A floor robot's brush roller turns at 1,200 rpm. One end is driven; this piece closes the other end and carries it in a bearing. Distances are outward from the end of the roller's core.

- Core: an ABS tube, 15 mm across, with a 9 mm square hole. The plug is fixed in it for life.
- Round the core lies a rubber sleeve, 20.8 mm across. Two bristle strips sit in its grooves, from 8.4 mm radius outward, and must not creep out endways.
- Ball bearing 4 x 9 x 4 mm: its near face is at 2.6 mm, and only its inner ring, 5.6 mm across, may be touched.
- The bearing's holder starts at 2.4 mm and stands still.
- Radial load at this end: 9 N, with the roller jammed.
- Hair and dust all round. 60,000 a year.

The plug must run true in the core, hold the bearing's inner ring and stop the bristle strips. ABS cements well to the ABS core, so that is the material, injection moulded.

An 8.9 mm square enters the core by 9 mm, with 0.05 mm a side for cement. It is straight for the first 3 mm, which centres it, and then tapers 1 degree to ease it in. A bore of about 5.4 mm leaves walls of 1.55 to 1.75 mm, so the square does not sink.

The flange is 20.8 mm across, the same as the sleeve, and so covers the ends of both strips' feet in their grooves. At 2 mm thick it clears the fixed holder by 0.4 mm.

A 5.4 mm shoulder meets only the inner ring. The journal is 4.03 mm across, a light press fit, and 3.6 mm long. With 9 N at 2 mm from the shoulder it is bent to about 3 MPa.

CAD program (FreeCAD, mm):

```python
"""Idle plug."""

import math
import FreeCAD as App
import Part
from FreeCAD import Vector

DRAFT = 0.6
SLEEVE_R = 10.4
CORE_X = (-67, 72)
CORE_BORE = 9
BEARING = (4, 9, 4)
CAP_BEARING_X = -73.6


def tan(angle):
    return math.tan(math.radians(angle))


def slab(half, z0, z1, draft, r):
    """A square block with round corners that starts on z0 and narrows down to z1."""
    inset = (z0 - z1) * tan(draft)
    tip = half - inset
    c = half - r
    profile = Part.makePolygon([
        Vector(-half, -c, z0),
        Vector(half, -c, z0),
        Vector(tip, -c, z1),
        Vector(-tip, -c, z1),
        Vector(-half, -c, z0),
    ])
    bar = Part.Face(profile).extrude(Vector(0, 2 * c, 0))
    corner = Part.makeCone(r - inset, r, z0 - z1, Vector(c, c, z1), Vector(0, 0, 1), 90)
    origin, axis = Vector(0, 0, 0), Vector(0, 0, 1)
    parts = [bar.rotated(origin, axis, 90)]
    parts += [corner.rotated(origin, axis, angle) for angle in (0, 90, 180, 270)]
    return bar.multiFuse(parts).removeSplitter()


def box(x0, x1, y0, y1, z0, z1, r):
    block = Part.makeBox(x1 - x0, y1 - y0, z1 - z0, Vector(x0, y0, z0))
    uprights = [e for e in block.Edges if e.BoundBox.ZLength > (z1 - z0) / 2]
    return block.makeFillet(r, uprights)


def rod(x, y, d, z0, z1):
    return Part.makeCylinder(d / 2, abs(z1 - z0), Vector(x, y, min(z0, z1)))


def peg(x, y, d, z0, z1, draft=DRAFT):
    """A drafted boss or core pin that starts on z0 and is d across at z1."""
    height = abs(z1 - z0)
    return Part.makeCone(d / 2 + height * tan(draft), d / 2, height, Vector(x, y, z0), Vector(0, 0, z1 - z0))


def roller_plug():
    """A flange on z = 0, and the square that is cemented into the core."""
    half = CORE_BORE / 2 - 0.05
    plug = rod(0, 0, 2 * SLEEVE_R, 0, 2).multiFuse([
        box(-half, half, -half, half, -3, 0, 0.5),
        slab(half, -3, -9, 1, 0.5),
    ])
    return plug.removeSplitter().cut(peg(0, 0, 5.4, -9, 0))


seat = CORE_X[0] - CAP_BEARING_X - BEARING[2]
plug = roller_plug().multiFuse([
    rod(0, 0, 5.4, 2, seat),
    rod(0, 0, BEARING[0] + 0.03, seat, seat + 3.6),
])

result = plug.removeSplitter()
Part.show(result)
```
